- Closes a quadcopter's motor mounting from under the board, and is one of the four points it lands on.
- Datum: rotor axis and the board's top face. X points outward, Z up.
- Board: underside at Z −1.0, bore 7.5, ring 12 across. Two keyways on ±Y, 2.9 wide and out to radius 4.55, let the upper holder's legs through.
- Motor: 6.0 mm can ending at Z −4.4. Two 0.5 mm leads leave its end at Y ±0.9 and turn inward to the arm.
- Upper holder: two spring legs on ±Y, 2.6 wide, outer radius 4.15 at Z 0 and 4.0 at Z −3.1. Barbs below that reach radius 4.38, with their catching faces at Z −3.1. The legs end at Z −4.1.
- Ground at Z −7.2.
- Worst landing: 12 g stopped at 300 g on one mounting, 35 N.
- Children handle it, so the barbs should be hard to catch with a finger.
- Board thickness varies by 0.1 mm, moulded bores by 0.08.
- Quantity: 800,000 a year.

This is a nylon cup, injection moulded, that is pushed up the can until its 9.6 mm flange meets the board.

The bore is 6.15 mm with four crush ribs to 5.9, which grip the can whatever the scatter. The floor lies 0.2 mm below the motor and has a 3.4 mm hole for the leads.

Inside, two ways narrow to a radius of 4.03 mm at Z −3.0, and break out below that as windows. The barbs snap 0.35 mm under that band. The 0.1 mm left above them lets them catch on the thickest board. The wall swells to an oval there, about 4.7 mm in half width, which bridges the legs and stands 0.3 mm proud just above the barbs. That keeps most of a fingertip off them.

The foot is a round-ended tab, about 3 mm wide, under the outer wall, so landing loads run up that wall into the flange. Beside its small eye about 1.9 mm² remains: 35 / 1.9 ≈ 18 MPa, well within nylon. The mould opens along the axis, with one side pin for the eye.

CAD program (CadQuery, mm):

```python
"""Motor basket."""

import math
import cadquery as cq

DECK_Z = 7.2  # top of the board above the floor
BOARD_T = 1.0
MOTOR_D, MOTOR_L, MOTOR_Z = 6, 12, 7.6  # MOTOR_Z: its front face
CAN_GRIP = 0.1  # by which the crush ribs are tighter than the can
FLANGE_T = 0.6
LEG_OUTER = (4.15, 4.0, 3.95)  # outer radius of the upper holder's legs at root, barb and tip: they taper, to bend evenly
BARB_Z = -3.1
BARB_PLAY = 0.1  # lets the barbs catch on the thickest board
BASKET_D, BASKET_Z = 7.4, -5.3
BASKET_BORE, BASKET_FLOOR = MOTOR_D + 0.15, MOTOR_Z - MOTOR_L - 0.2
BASKET_FLANGE_D = 9.6
BASKET_HOLE = 3.4  # for the leads
BASKET_RIB_R, BASKET_RIB_Z = 0.5, -2  # four crush ribs on the can, at their full height from there down
BAND_INNER, BAND_Z = LEG_OUTER[1] + 0.03, BARB_Z + BARB_PLAY  # the barbs catch under this band of the wall
BAND_R = 4.68  # the wall swells to an oval that bridges the legs and guards the barbs from fingers
BASKET_WINDOW_W, BASKET_WINDOW_Z = 3.1, -4.5
FOOT_X, FOOT_W = 2.4, 3.0  # FOOT_X: its inner face
EYE_W, EYE_H, EYE_Z = 1.2, 0.9, -6.0


def revolved(profile):
    """A solid of revolution about Z through the corners (r, z)."""
    return cq.Workplane("XZ").polyline(profile).close().revolve(360, (0, 0, 0), (0, 1, 0))


def foot():
    """A round-ended tab that carries the outer wall down to the floor."""
    r, half, lean = BASKET_D / 2, FOOT_W / 2, math.radians(2)
    tab = (
        cq.Workplane("YZ")
        .polyline([(-half - 0.1, BASKET_FLOOR), (-half, -DECK_Z), (half, -DECK_Z), (half + 0.1, BASKET_FLOOR)])
        .close()
        .extrude(r)
        .edges("|X")
        .edges("<Z")
        .fillet(1.3)
    )
    inner_face = cq.Plane((FOOT_X, 0, -DECK_Z), (0, 1, 0), (math.cos(lean), 0, math.sin(lean)))
    outside = cq.Workplane(inner_face).rect(2 * DECK_Z, 2 * DECK_Z).extrude(BASKET_D)
    wall = revolved([(0, BASKET_FLOOR), (r - 0.05, BASKET_FLOOR), (r - 0.12, -DECK_Z - 0.1), (0, -DECK_Z - 0.1)])
    return tab.intersect(outside).intersect(wall)


def foot_eye(length=2):
    return (
        cq.Workplane("YZ", origin=(FOOT_X - 0.3, 0, EYE_Z))
        .slot2D(EYE_W, EYE_H)
        .extrude(length, taper=-1)
    )


def basket_swell():
    """An oval that bridges the legs, and runs out beside the windows as two guards on each side."""
    r = BASKET_D / 2
    top, middle, bottom = -BOARD_T - FLANGE_T / 2, BARB_Z - 0.4, BASKET_Z + 0.5
    swell = (
        cq.Workplane("XY", origin=(0, 0, top))
        .ellipse(r - 0.02, BAND_R + 0.05)
        .workplane(offset=middle - top)
        .ellipse(r - 0.06, BAND_R)
        .workplane(offset=bottom - middle)
        .ellipse(r - 0.1, r - 0.08)
        .loft(ruled=True)
    )
    window = (
        cq.Workplane("XY", origin=(0, 0, BAND_Z))
        .rect(BASKET_WINDOW_W + 0.02, 2 * BASKET_FLANGE_D)
        .extrude(BASKET_Z - BAND_Z, taper=-1)
    )
    return swell.cut(window)


def basket_skin():
    r, top = BASKET_D / 2, -BOARD_T
    skin = revolved([
        (0, top),
        (BASKET_FLANGE_D / 2, top),
        (BASKET_FLANGE_D / 2 - 0.02, top - FLANGE_T),
        (r + 0.08, top - FLANGE_T),
        (r - 0.02, BASKET_Z),
        (0, BASKET_Z),
    ]).edges("<Z").fillet(0.5)
    return skin.union(basket_swell()).union(foot())


def basket_room():
    top, floor, bore, rib = -BOARD_T, BASKET_FLOOR, BASKET_BORE / 2, BASKET_RIB_R
    room = revolved([
        (0, top + 1),
        (bore + 0.3, top + 1),
        (bore + 0.3, top),
        (bore + 0.04, top - 0.3),
        (bore, floor),
        (BASKET_HOLE / 2, floor),
        (BASKET_HOLE / 2 - 0.05, BASKET_Z - 0.2),
        (0, BASKET_Z - 0.2),
    ])
    # crush ribs, each with a lead-in
    crush_rib = revolved([(0, floor - 0.1), (rib, floor - 0.1), (rib, BASKET_RIB_Z), (rib - 0.25, top - 0.3), (0, top - 0.3)]).val()
    crush_ribs = (
        cq.Workplane("XY")
        .polarArray((MOTOR_D - CAN_GRIP) / 2 + rib, 45, 360, 4)
        .eachpoint(lambda loc: crush_rib.moved(loc))
    )
    # ways for the legs, which break out below the band as windows
    ways = revolved([
        (0, top + 1),
        (BAND_INNER + 0.25, top + 1),
        (BAND_INNER + 0.25, top),
        (BAND_INNER + 0.1, top - 0.5),
        (BAND_INNER, BAND_Z),
        (BASKET_D / 2 + 0.03, BASKET_WINDOW_Z),
        (0, BASKET_WINDOW_Z),
    ])
    slot = (
        cq.Workplane("XY", origin=(0, 0, BASKET_WINDOW_Z - 0.5))
        .rect(BASKET_WINDOW_W - 0.1, BASKET_FLANGE_D)
        .extrude(MOTOR_L / 2, taper=-1)
    )
    return room.cut(crush_ribs).union(ways.intersect(slot))


result = basket_skin().cut(basket_room()).cut(foot_eye())
```
